This fitting guides the float that vents a steam autoclave until its lid is locked. Steam must pass freely while the float is down; once it has risen 3 mm, its O-ring must seal against this part from below.

Take heights from the top of the bonded seal that the fitting stands on.

- **Lid:** 3 mm sheet with a 13.5 mm hole. The seal above it is 1.5 mm thick; its steel ring runs from 16 to 20 mm diameter and must be clamped. A G1/4 nut, 6 mm high, tightens from inside.
- **Float:** 6.8 mm stem with two flats 3.6 mm apart, and a 9.5 mm head whose underside rests at +3.2 mm. Its O-ring, 9 mm outside and 2.5 mm thick, is centred 18.6 mm below that. The float may turn freely.

The worst pressure is 4.1 bar, with saturated steam and condensate up to 140 °C. Quantity: 2,000 a year.

The float sets the length. Its head rests 3.2 mm above the seal and its O-ring must close after 3 mm of lift, so the body's lower end lies at −11.5 mm. Seal, lid and nut take up 10.5 mm, so the end stands 1 mm clear of the nut and offers the O-ring a clean face.

I turn it from 316L bar, which resists hot condensate, and passivate it. The 7 mm bore gives the stem 0.2 mm of play.

The resting head would cover the bore, so a slot 6 mm wide and 2 mm deep is milled right across the top. It is wider than the 3.6 mm across the float's flats, so steam gets out however the float turns.

The top is a hexagon 19 mm across flats. Even at a flat it covers 1.5 mm of the seal's steel ring, which begins at 8 mm radius. Below it is a G1/4 thread with a relief of 2.2 mm, which ends inside the seal and lid, above the nut.

CAD program (FreeCAD, mm):

```python
"""Vent body."""

import math

import FreeCAD as App
import Part
from FreeCAD import Vector

G14 = 13.16
G14_RELIEF = 11.3
NUT_AF = 19
STUD_L, RELIEF_L = 11.5, 2.2
STUD = [(G14_RELIEF, -STUD_L), (G14, 0.9 - STUD_L), (G14, -RELIEF_L), (G14_RELIEF, -RELIEF_L), (G14_RELIEF, 0)]
VALVE_TOP = 3.2
VALVE_TAIL = -21
FLANGE_D = 22
VENT = [*STUD, (FLANGE_D, 0), (FLANGE_D, VALVE_TOP - 0.8), (NUT_AF, VALVE_TOP)]
VENT_BORE = 7
VENT_SLOT = (6, 2)


def revolved(profile):
    points = [Vector(0, 0, profile[0][1])]
    points += [Vector(0, d / 2, z) for d, z in profile]
    points += [Vector(0, 0, profile[-1][1]), points[0]]
    face = Part.Face(Part.makePolygon(points))
    return face.revolve(Vector(0, 0, 0), Vector(0, 0, 1), 360)


def hexagon(af, z0, z1):
    r = af / 2 / math.cos(math.radians(30))
    points = [Vector(r * math.cos(math.radians(a)), r * math.sin(math.radians(a)), z0) for a in range(0, 360, 60)]
    face = Part.Face(Part.makePolygon(points + [points[0]]))
    return face.extrude(Vector(0, 0, z1 - z0))


def valve_blank(profile):
    return revolved(profile).common(hexagon(NUT_AF, VALVE_TAIL, VALVE_TOP))


wide, deep = VENT_SLOT
bore = Part.makeCylinder(VENT_BORE / 2, VALVE_TOP + STUD_L, Vector(0, 0, -STUD_L))
slot = Part.makeBox(wide, 2 * NUT_AF, deep, Vector(-wide / 2, -NUT_AF, VALVE_TOP - deep))

result = valve_blank(VENT).cut(bore).cut(slot)
Part.show(result)
```
